Pressure tube for 600 m (6.0 MPa) that carries a vehicle's outside instruments; 12 a year. Positions are from its front end.

- Outside 323.85. End rings with shoulders 647 apart enter 38: collar 310.9 across for the first 16, then 308.4 with two O-rings. Eight M6 countersunk screws hold each ring, 11 from its shoulder and 45 degrees apart, the first 22.5 degrees from the top.
- On each ring's inner end sits a 298 x 5 plate with screw heads 6 high. A tray reaching 139 from the axis slides in.
- Bottom, 507: Doppler log, flange 150 x 104, stem 43.6, M5 screws at ±64 along and ±30 across.
- Top, 452: antenna with an M16 x 1.5 stud, under a fairing with a 166 x 78 foot and the same screw pattern.
- Both sides, 472: M16 x 1.5 plugs with heads 24 across and 5 high, under curved covers held by M4 screws at ±95 along and ±14 degrees.
- Both sides, 292, 30 above the axis: M20 x 1.5 fittings with 30 mm heads.

The instruments need flat seats and threads in a wall that holds 6 MPa. Standard 12 in pipe of aluminium 6061-T6 with a 17.5 mm wall gives both, and its skin is already to size. In the 10.3 mm pipe the blind M5 and M4 holes would break through.

The ends are bored to 308.5 mm, 51 deep, and to 311 mm for the first 16.5, where the collar is wider. That takes the collar (38), the plate (5) and its screw heads (6), none of which fit the 289 mm bore.

Top and bottom flats are milled 5 mm deep and so 80 mm wide. The bottom one has a 44 mm opening with a face groove for an O-ring. The side ports get round spot faces. The M20 ones are cut until even the seat's upper rim is about 2 mm below the skin, the M16 ones 5.5 mm deep, so that the plugs' heads lie under the covers.

Under the flats 12.5 mm of wall is left, and 10.6 mm under the O-ring groove, where the opening about doubles 92 MPa of hoop stress. The M20 spot faces thin the wall to 9.1 mm at their lower rim, but the stress peaks at the front and rear edges of the holes. There about 11.5 mm is left, with 85 MPa of hoop stress. At a hole's edge that rises about 2.5 times, to some 210 MPa, against 240 MPa yield. It is the tightest place and needs a pressure test.

That holds for a full 17.5 mm wall. Standard pipe may have 12.5% less, which would leave 9.3 mm at the M20 holes and some 260 MPa, over yield. So the wall is measured before milling, and must be at least 16.5 mm at every opening, for some 230 MPa. The seats are cut to a distance from the axis, so a pipe that is over size needs half the excess on top: 17.7 mm if it is 2.4 mm over.

The model, in CadQuery:

```python
"""Navigation hull. z = 0 is its front end, z runs aft and y is up; NAV_X, COVER_X, ANTENNA_X, DOPPLER_X and SHORE_X count from the vehicle's nose."""

import math
import cadquery as cq

HULL_D = 323.85
R = HULL_D / 2
STARBOARD, TOP, PORT, BOTTOM = 0, 90, 180, 270
PAYLOAD_JOINT = 2160
PROCESSOR_L, BATTERY_L, NAV_L = 460, 813, 747
BATTERY_JOINT = PAYLOAD_JOINT + PROCESSOR_L
NAV_JOINT = BATTERY_JOINT + BATTERY_L
PITCH = {2.5: 0.45, 3: 0.5, 4: 0.7, 5: 0.8, 6: 1, 8: 1.25, 12: 1.75}
CLEAR = {2.5: 2.9, 3: 3.4, 4: 4.5, 5: 5.5, 6: 6.6, 8: 9, 10: 11}
COUNTERSUNK = 2.24  # ISO 10642 head, in diameters
LAND = 50
COLLAR_R = 154.25
COLLAR_SCREW_Z = 11
SCREW_STEP, SCREW_LAND = 1.25, 16  # a collar's screws sit on a wider land, so that its O-rings pass clear of their holes
COLLAR_ANGLES = [22.5 + 45 * k for k in range(8)]
LEAD = 2  # lead-ins for O-rings, at 30 degrees
LEAD_R = LEAD * math.tan(math.radians(30))
RAMP_Z, RAMP = SCREW_LAND + 0.5, SCREW_STEP / math.tan(math.radians(30))  # from the screws' land down to the seal bore
NAV_WALL = 17.5
COUNTERBORE = 51
SUNK = 0.3  # countersunk heads lie this far under the skin
FLAT_R = R - 5
COVER_X = 3955
COVER_SCREW_X = 95
COVER_SCREW_ANGLE = 14
SIDE_PORT_SEAT, SIDE_PORT_SPOT_D, COVER_THREAD = R - 5.5, 26, 10.2
ANTENNA_X = 3935
ANTENNA_FOOT = (166, 78, 6)
DOPPLER_X, DOPPLER_FLANGE, DOPPLER_D = 3990, (150, 104, 12), 44
PAD_SCREW_X, PAD_SCREW_Y, PAD_THREAD, FLAT_ROOM = 64, 30, 8.3, 2
FACE_GROOVE_W = 3.4
FACE_GROOVE_DEPTH = 1.9
FACE_GROOVE_ROOM = 10
SHORE_X, SHORE_H, SHORE_SEAT, SHORE_SPOT_D = 3775, 30, 153, 34  # the main key lies opposite


def polar(r, angle):
    return r * math.cos(math.radians(angle)), r * math.sin(math.radians(angle))


def radial(angle, r=0, z=0):
    """On a round piece: z points outward, x along the piece's axis."""
    return cq.Location(cq.Plane(origin=(*polar(r, angle), z), xDir=(0, 0, 1), normal=(*polar(1, angle), 0)))


def corners(x, y, z=0):
    return [cq.Location((i * x, j * y, z)) for i in (-1, 1) for j in (-1, 1)]


def turned(points):
    """Revolves a closed outline of (radius, z)."""
    return cq.Workplane("XZ").polyline(points).close().revolve(360, (0, 0, 0), (0, 1, 0))


def cut_at(body, tool, locations):
    for location in locations:
        body = body.cut(cq.Workplane(obj=tool.val().moved(location)))
    return body


def bore(d, depth):
    return cq.Workplane("XY").circle(d / 2).extrude(-depth)


def drill_depth(d, thread, pitch=None):
    return thread + 1.6 * (pitch or PITCH[d])


def tapped(d, thread):
    """A blind tapped hole."""
    return bore(d, thread).union(bore(d - PITCH[d], drill_depth(d, thread)))


def countersunk(d, depth, above=1):
    """Seat and clearance hole of an ISO 10642 screw whose top lies at the origin."""
    r, hole_r = COUNTERSUNK * d / 2, CLEAR[d] / 2
    return turned([(0, -depth), (hole_r, -depth), (hole_r, hole_r - r), (r + above, above), (0, above)])


def spotfaced(spot_d, d):
    """A through hole with a flat seat around it at the origin."""
    return cq.Workplane("XY").circle(spot_d / 2).extrude(NAV_WALL).union(bore(d, NAV_WALL))


def collar_mouth(r, depth, bore_r):
    """What takes an end ring's collar: the O-rings pass the screws' holes loose, and a ramp beyond them leads into the seal bore."""
    return [(r + SCREW_STEP + LEAD_R / 2, 0), (r + SCREW_STEP, LEAD / 2), (r + SCREW_STEP, RAMP_Z), (r, RAMP_Z + RAMP), (r, depth), (bore_r, depth)]


def mirrored(points, z=0):
    """The same profile, running forward from z."""
    return [(r, z - h) for r, h in points[::-1]]


def tube_inside(length, bore_r, seal_r, depth):
    mouth = collar_mouth(seal_r, depth, bore_r)
    return [*mouth, *mirrored(mouth, length)]


def tube_screws(length, r, angles=COLLAR_ANGLES):
    return [radial(a, r - SUNK, z) for z in (COLLAR_SCREW_Z, length - COLLAR_SCREW_Z) for a in angles]


def hull_tube(module_l, wall):
    """12 in pipe, bored at both ends for the rings' collars."""
    length = module_l - 2 * LAND
    pipe = turned([(R, 0), (R, length), *tube_inside(length, R - wall, COLLAR_R, COUNTERBORE)[::-1]])
    return cut_at(pipe, countersunk(6, 12), tube_screws(length, R))


NAV_X = NAV_JOINT + LAND
NAV_FLATS = [(BOTTOM, DOPPLER_X, DOPPLER_FLANGE[0], DOPPLER_D), (TOP, ANTENNA_X, ANTENNA_FOOT[0], 0)]
SIDE_PORTS = [radial(a, SIDE_PORT_SEAT, COVER_X - NAV_X) for a in (PORT, STARBOARD)]
COVER_HOLES = [
    radial(a + i * COVER_SCREW_ANGLE, R, COVER_X - NAV_X + j * COVER_SCREW_X)
    for a in (PORT, STARBOARD)
    for i in (-1, 1)
    for j in (-1, 1)
]
SHORE_PORTS = [radial(a, SHORE_SEAT, SHORE_X - NAV_X) * cq.Location((0, side * SHORE_H, 0)) for a, side in ((PORT, 1), (STARBOARD, -1))]  # shore connector, main key

tube = hull_tube(NAV_L, NAV_WALL)
for angle, x, length, opening in NAV_FLATS:
    flat = radial(angle, FLAT_R, x - NAV_X)
    pad = cq.Workplane("XY").box(length + 2 * FLAT_ROOM, R, NAV_WALL, centered=(True, True, False))
    tube = cut_at(tube, pad, [flat])
    tube = cut_at(tube, bore(opening or 16, NAV_WALL), [flat])
    tube = cut_at(tube, tapped(5, PAD_THREAD), [flat * corner for corner in corners(PAD_SCREW_X, PAD_SCREW_Y)])
    if opening:
        groove = (
            cq.Workplane("XY")
            .circle((opening + FACE_GROOVE_ROOM + FACE_GROOVE_W) / 2)
            .circle((opening + FACE_GROOVE_ROOM - FACE_GROOVE_W) / 2)
            .extrude(-FACE_GROOVE_DEPTH)
        )
        tube = cut_at(tube, groove, [flat])
tube = cut_at(tube, spotfaced(SIDE_PORT_SPOT_D, 16), SIDE_PORTS)
tube = cut_at(tube, tapped(4, COVER_THREAD), COVER_HOLES)
tube = cut_at(tube, spotfaced(SHORE_SPOT_D, 20), SHORE_PORTS)

result = tube
```
